- This piece closes the nose of an indoor robot between floor and front deck, which are 63.5 mm apart, and carries its range sensors.
- Floor and deck share an outline of five straight sides: 94 mm in the middle and two of 69.2 mm on each side, each turned 20 degrees from the last. M4 screws come through both, 11.5 mm inside the middle of each side.
- Every side carries, seen from outside and measured from its middle and up from the floor: a 16 mm round sonar at 41.5 mm, with M2.5 screws on a diagonal, one 9 mm left and 7 mm up from it, the other 9 mm right and 7 mm down; a 30 x 9 mm infrared window at 16.5 mm, with M2.5 screws 18.5 mm either side; a lamp clip for a 6.5 mm hole, 25 mm to the right at 47.5 mm.
- The middle side also holds a circuit board by four M3 screws, 82 x 45 mm apart, centred at 32 mm.
- Load: 250 N pushed against the middle side.
- 60 a year.

Five separate plates would need joints at every corner. One strip of 2 mm 5052 with four 20 degree bends gives all five sensor faces at their angles, and the laser cuts nearly every opening while it's flat.

Each facet has a tab 28 mm wide and 19 mm long bent in at top and bottom. Pressed-in M4 nuts take the screws from floor and deck, so nobody has to hold a nut inside the nose. Reliefs 2 mm wide beside each tab keep its bend from tearing the wall.

The 250 N puts 125 N into each edge. The weakest section lies 29 mm below the upper edge, where the sonar's holes leave 82.5 mm of width: 125 x 29 / (82.5 x 2² / 6) = 66 MPa, well below the yield of 5052-H32.

Sonar holes are 16.5 mm, for 0.25 mm of play all round. Four holes lie close to a bend and are drilled in a jig after folding, since bending would distort them. Powder coat follows, with the ten nut holes plugged because its film would keep the nuts out, and the nuts go in last.

The model, in build123d:

```python
"""Front wall. Five facets in one strip. Each has a tab bent in at the top and the bottom, for deck and floor.

The origin is on the ground, 20.5 below the floor's upper face and 130 behind the middle facet's outer face.
The nose points to -y, z is up.
"""

import math
from build123d import *

def sin(angle):
    return math.sin(math.radians(angle))


def cos(angle):
    return math.cos(math.radians(angle))


def tan(angle):
    return math.tan(math.radians(angle))


HALF_WIDTH = 165
NOSE_Y = -130
FLOOR_Z = 18
FRONT_DECK_Z = 86
THICK, THIN = 2.5, 2  # sheet of the robot's floor, sheet of this wall and the front deck; every inside bend radius is one thickness
FLOOR_TOP = FLOOR_Z + THICK
FRONT_WALL_TOP = FRONT_DECK_Z - THIN
MIDDLE_FACET, FACET_TURN = 94, 20
SIDE_FACET = (HALF_WIDTH - MIDDLE_FACET / 2) / (cos(FACET_TURN) + cos(2 * FACET_TURN))
CORNERS = [(MIDDLE_FACET / 2, NOSE_Y)]  # of the left half of the nose
for _turn in (FACET_TURN, 2 * FACET_TURN):
    CORNERS.append((CORNERS[-1][0] + SIDE_FACET * cos(_turn), CORNERS[-1][1] + SIDE_FACET * sin(_turn)))
TAB_WIDTH, TAB_RELIEF = 28, 2
TAB_LENGTH, TAB_SCREW = 19, 11.5
CLEAR = {2.5: 2.8, 3: 3.4, 4: 4.5, 5: 5.5}
CLINCH = {3: (4.2, 6.3, 1.5), 4: (5.4, 7.9, 2)}
SONAR_Z, SONAR_D, SONAR_SCREW = 62, 16, (9, 7)
IR_Z, IR_WINDOW, IR_SCREW = 37, (30, 9), 18.5
LED_AT = (25, 68)
LED_HOLE = 6.5
SENSOR_BOARD_HOLES = (82, 45)
SENSOR_BOARD_Z = 52.5
UP = (0, 0, 1)
DOWN = (0, 0, -1)
FLIP = Rot(180, 0, 0)


def seats(points, z, way=UP):
    """Places of screw heads on a level face; the heads point the given way."""
    return [Pos(x, y, z) * (FLIP if way == DOWN else Location()) for x, y in points]


def four(size, at=(0, 0)):
    """The corners of a hole pattern."""
    return [(at[0] + i * size[0] / 2, at[1] + k * size[1] / 2) for i in (1, -1) for k in (1, -1)]


def behind(screws, grip):
    """Places on the far side of what the screws pass, facing away from the heads."""
    return [screw * Pos(0, 0, -grip) * FLIP for screw in screws]


def upright(x, y, turn):
    """A wall's outer face, turned from the nose toward the left: x along it, y up from the ground, z outward."""
    return Location(Plane((x, y, 0), (cos(turn), sin(turn), 0), (sin(turn), -cos(turn), 0)))


_middles = [((a[0] + b[0]) / 2, (a[1] + b[1]) / 2) for a, b in zip(CORNERS, CORNERS[1:])]
FACETS = [upright(math.copysign(_middles[abs(k) - 1][0], k), _middles[abs(k) - 1][1], k * FACET_TURN) if k else upright(0, NOSE_Y, 0) for k in range(-2, 3)]
TAB_POINTS = [tuple((facet * Pos(0, 0, -TAB_SCREW)).position)[:2] for facet in FACETS]
NOSE_FLOOR_SCREWS = seats(TAB_POINTS, FLOOR_Z, DOWN)
NOSE_DECK_SCREWS = seats(TAB_POINTS, FRONT_DECK_Z)
SONAR_SCREWS = [facet * Pos(k * SONAR_SCREW[0], SONAR_Z - k * SONAR_SCREW[1]) for facet in FACETS for k in (-1, 1)]
IR_SCREWS = [facet * Pos(k * IR_SCREW, IR_Z) for facet in FACETS for k in (-1, 1)]
SENSOR_SCREWS = SONAR_SCREWS + IR_SCREWS
LED_SEATS = [facet * Pos(LED_AT) for facet in FACETS]
FACET_SCREWS = [FACETS[2] * Pos(p) for p in four(SENSOR_BOARD_HOLES, (0, SENSOR_BOARD_Z))]
FRONT_WALL_NUTS = behind(NOSE_FLOOR_SCREWS, THICK + THIN) + behind(NOSE_DECK_SCREWS, 2 * THIN)


def outline(plane, points):
    """A polygon on a plane; a third number rounds that corner."""
    with BuildSketch() as shape:
        Polygon(*[p[:2] for p in points], align=None)
        for x, y, radius in (p for p in points if len(p) == 3):
            fillet(shape.vertices().sort_by_distance((x, y, 0))[0], radius)
    return plane * shape.sketch


def panel(plane, points, thickness):
    """Adds a flat of sheet on a plane."""
    extrude(outline(plane, points), thickness, dir=plane.z_dir)


def edge_of(plane, point, heading):
    """The plane at an edge of a flat: x along the edge, y out of the sheet toward heading."""
    return Plane(plane.location * Pos(point) * Rot(0, 0, heading - 90))


def fold(edge, start, end, angle, thickness):
    """Adds a bend along an edge, upward if the angle is positive, and gives the plane of the flat beyond it."""
    centre = edge.origin + edge.z_dir * (2 * thickness if angle > 0 else -thickness)
    axis = Axis(centre, edge.x_dir * math.copysign(1, angle))
    section = outline(Plane(edge.origin, edge.x_dir, -edge.y_dir), [(start, 0), (end, 0), (end, thickness), (start, thickness)])
    revolve(section, axis, abs(angle))
    lift = Pos(0, 0, 2 * thickness if angle > 0 else -thickness)
    return Plane(edge.location * lift * Rot(angle, 0, 0) * lift.inverse())


def flange(start, end, length, radius=2):
    """The outline of a plain flange with rounded outer corners."""
    return [(start, 0), (end, 0), (end, length, radius), (start, length, radius)]


def pierce(places, diameter, reach=6):
    """Holes through the sheet at these places."""
    with Locations(*places):
        Cylinder(diameter / 2, 2 * reach, mode=Mode.SUBTRACT)


def window(places, size, radius, reach=6):
    """Rounded openings through the sheet at these places."""
    with BuildSketch(*[Plane(place) for place in places]) as shape:
        RectangleRounded(*size, radius)
    extrude(shape.sketch, reach, both=True, mode=Mode.SUBTRACT)


setback, bend = 2 * THIN * tan(FACET_TURN / 2), 2 * THIN
tab, gap = TAB_WIDTH / 2, TAB_WIDTH / 2 + TAB_RELIEF
with BuildPart() as wall:
    for k, facet in enumerate(FACETS):
        face = Plane(facet * Rot(0, 180, 0))
        half = (MIDDLE_FACET if k == 2 else SIDE_FACET) / 2
        start, end = -half + setback * (k < 4), half - setback * (k > 0)
        notch = [(-gap, 0), (-gap, bend + 1), (-tab, bend + 1), (-tab, bend), (tab, bend), (tab, bend + 1), (gap, bend + 1), (gap, 0)]
        lower = [(x, FLOOR_TOP + y) for x, y in [(start, 0), *notch, (end, 0)]]
        upper = [(x, FRONT_WALL_TOP - y) for x, y in [(end, 0), *notch[::-1], (start, 0)]]
        panel(face, lower + upper, THIN)
        for z, heading in ((FLOOR_TOP + bend, 270), (FRONT_WALL_TOP - bend, 90)):
            panel(fold(edge_of(face, (0, z), heading), -tab, tab, 90, THIN), flange(-tab, tab, TAB_LENGTH - bend, 3), THIN)
        if k > 0:
            fold(edge_of(face, (end, 0), 0), -FRONT_WALL_TOP, -FLOOR_TOP, FACET_TURN, THIN)
    pierce([facet * Pos(0, SONAR_Z) for facet in FACETS], SONAR_D + 0.5, 3)
    window([facet * Pos(0, IR_Z) for facet in FACETS], IR_WINDOW, 0.5, 3)
    pierce(SENSOR_SCREWS, CLEAR[2.5], 3)
    pierce(LED_SEATS, LED_HOLE, 3)
    pierce(FACET_SCREWS, CLEAR[3], 3)
    pierce(FRONT_WALL_NUTS, CLINCH[4][0], 3)

result = wall.part
```
